Behind the front wall of a small toy quadcopter sits a headlight, and this piece is its window. Measure from the centre of the hole in that wall, at the wall's inner face.

- Hole: 4.6 mm across, in a wall 0.9 mm thick. The wall is split level with the hole's centre, and the upper half comes on last.
- Upper half: upright only to 1 mm above the centre, then it slopes back to a brow, whose front is 0.8 mm behind the wall's inner face. Just behind the wall, 3 mm to either side of the centre, its underside is 0.8 mm above the centre's level.
- Circuit board: its straight edge stands 1.4 mm behind the hole's centre, and between 1.5 and 2.3 mm below it. The wall's lower half leans in toward the board, by 0.1 mm at 2.8 mm below the centre.
- The piece drops in from above and must stay put once the upper half is on.
- It may stand up to 2.5 mm proud of the wall.
- It takes a knock of 10 N from the front.
- Light comes from behind; by day the inside should not show.
- 200,000 a year.

Light and knocks together point to polycarbonate, smoked so that the inside stays dark by day, and injection moulded.

The window is a hollow dome of 2.2 mm radius, 0.1 mm free in the hole, with a 1.1 mm wall. It stands 1.3 mm proud. A tab 6 mm wide and 1.1 mm thick hangs 2.8 mm down from its centre, into the gap between wall and board, which narrows from 1.4 mm to 1.3 mm at the tab's foot. It is wider than the hole, so the lens cannot fall out, and the board's edge stops it from going in. The underside of the upper half stops the tab's shoulders, so the lens can turn in its hole by no more than about 15°. No glue or clip is needed.

A 10 N push bends the tab over the board's edge: 10 x 1.9 = 19 N·mm on 6 x 1.1² / 6 = 1.2 mm³, or 16 MPa, well within polycarbonate. The back is flat and open, so the mould parts there.

The part in CadQuery (millimetres):

```python
"""Lens. Its axis is z, which points forward; the tab hangs toward -y.

z = 0 is the lens's flat back, 1.3 mm behind the wall's inner face. BOARD_Y, LENS_BACK and LENS_TIP
count forward from the middle of the quadcopter, where that face is at 16.7.
"""

import cadquery as cq

PLAY = 0.1  # a side, between mouldings
LEAD_IN = 0.3
BOARD_Y = 15.3
LENS_R, LENS_TIP = 2.2, 18.9
LENS_WALL = 1.1
LENS_TAB_W, LENS_TAB_DROP = 6, 2.8  # trapped between wall and board
LENS_BACK = BOARD_Y + PLAY


def bullet(radius):
    """A cylinder along z that ends in a half ball about the lens's centre."""
    straight = LENS_TIP - LENS_BACK - LENS_R
    return (
        cq.Workplane("XZ")
        .lineTo(radius, 0)
        .lineTo(radius, straight)
        .tangentArcPoint((0, straight + radius), relative=False)
        .close()
        .revolve(360, (0, 0), (0, 1))
    )


lens = (
    cq.Workplane("XY")
    .center(0, -LENS_TAB_DROP / 2)
    .rect(LENS_TAB_W, LENS_TAB_DROP)
    .extrude(LENS_WALL)
    .edges("|Z")
    .fillet(LEAD_IN)
    .union(bullet(LENS_R))
    .cut(bullet(LENS_R - LENS_WALL))
)

result = lens
```
